Stiffening is needed along the rear edge of a sweeper's lift-up door, a 4 mm plastic skin about 0.9 m long. The part stands upright behind the skin and ties two steel beams, each 19 mm square, that run forward from it: the upper one's underside is 878 mm above the road, the lower one spans 528 to 547 mm. The welded frame is bonded to the skin on 2 mm beads of polyurethane, which take up the skin's growth in the sun. The skin's straight edge runs down to 426 mm and lies 20 mm behind the part's centre line; an opening in the skin starts 17 mm ahead of that line. A gas spring pushes the door frame outward with about 70 N when shut. Two doors per machine make 400 a year.

Room ahead of the centre line is only 17 mm, so the section can be at most 34 mm wide. A 19.05 mm square tube with a 1.5 mm wall fits and matches the beams, so the welded faces lie in one plane and the beads behind the skin are equally thick.

If the whole 70 N acted midway between the beams, 331 mm apart, it would give 5.8 N·m over 538 mm³: 11 MPa, and a bend of 0.05 mm. Stiffness is no problem, so the thin wall is chosen for weight. The rib weighs about 0.34 kg, where a solid bar would be 1.2 kg for the gas spring to lift.

It is S235, sawn square to 428 mm. The top butts under the upper beam. The foot runs on 78 mm past the lower beam to 450 mm, so below the upper beam all but the last 24 mm of the skin's straight edge is backed by steel.

The model, in CadQuery:

```python
"""Door rib, upright as fitted. z = 0 is its foot, 450 mm above the road."""

import cadquery as cq

INCH_3_4 = 19.05
TUBE_WALL = 3


def box_section(w, h, wall=TUBE_WALL):
    return (
        cq.Sketch()
        .rect(w, h)
        .vertices()
        .fillet(1.5 * wall)
        .reset()
        .face(
            cq.Sketch().rect(w - 2 * wall, h - 2 * wall).vertices().fillet(0.5 * wall),
            mode="s",
        )
    )


DOOR_RIB_Z = (450, 878)
DOOR_TUBE_WALL = 1.5
length = DOOR_RIB_Z[1] - DOOR_RIB_Z[0]

result = (
    cq.Workplane("XY")
    .placeSketch(box_section(INCH_3_4, INCH_3_4, DOOR_TUBE_WALL))
    .extrude(length)
)
```
